In a vacuum sweeper's hopper, air has to leave for the turbine while the litter stays behind. Design the screen between the two.

It closes the air's way across the hopper: 504 mm between the side walls, 151 mm from floor to roof, all stainless sheet it can be joined to. Leaves, cans and stones over 8 mm must not get through, since the impeller behind runs at 5,000 rpm. The air flow is about 0.24 m³/s, and if the screen clogs, the full 3 kPa bears on it.

It gets wet, it is hosed down, and it tips with the hopper. One per machine, 60 a year.

Woven wire would need a frame and holds on to fibres. A slotted sheet is frame and screen in one, and hoses clean. I cut it by laser from 2 mm stainless 304 and weld its edges to the hopper.

The slots are 8 mm wide, which sets the largest stone, and 54 mm long. Eight across and ten high give 80 slots of 418 mm² each, 0.033 m² or 44 % of the sheet. The air passes them at about 7 m/s. Round 8 mm holes with the same bars between them would leave less open.

Bars 6 mm wide stand between the slots' ends and carry the load from floor to roof. If the screen is blocked, each takes 3,000 Pa × 0.06 m × 0.151 m = 27 N. Bent over 151 mm, with a modulus of 4 mm³, that makes 128 MPa, below the steel's 205 MPa.

A plain border, 13 mm at top and bottom and 15 mm at the sides, keeps the welds off the slots. Thin pieces such as cigarette ends can still slip through a slot, and leaves will cover the sheet, so it needs regular hosing.

The part in FreeCAD (millimetres):

```python
"""Mesh."""

import FreeCAD as App
import Part
from FreeCAD import Vector

HOPPER_HALF = 252
HOPPER_T = 2
BEAK_Z = 840
HOPPER_TOP = 995
MESH_SLOT = (54, 8)
MESH_GRID = (8, 10)

wide, high = 2 * HOPPER_HALF, HOPPER_TOP - BEAK_Z - 2 * HOPPER_T
plate = Part.makeBox(wide, high, HOPPER_T, Vector(-wide / 2, -high / 2, 0))

r = MESH_SLOT[1] / 2
c = MESH_SLOT[0] / 2 - r
slot_wire = Part.Wire([
    Part.LineSegment(Vector(-c, -r, 0), Vector(c, -r, 0)).toShape(),
    Part.Arc(Vector(c, -r, 0), Vector(c + r, 0, 0), Vector(c, r, 0)).toShape(),
    Part.LineSegment(Vector(c, r, 0), Vector(-c, r, 0)).toShape(),
    Part.Arc(Vector(-c, r, 0), Vector(-c - r, 0, 0), Vector(-c, -r, 0)).toShape(),
])
slot = Part.Face(slot_wire).extrude(Vector(0, 0, HOPPER_T))

dx, dy = MESH_SLOT[0] + 6, MESH_SLOT[1] + 5
nx, ny = MESH_GRID
slots = [
    slot.translated(Vector((i - (nx - 1) / 2) * dx, (j - (ny - 1) / 2) * dy, 0))
    for i in range(nx)
    for j in range(ny)
]

result = plate.cut(slots)
Part.show(result)
```
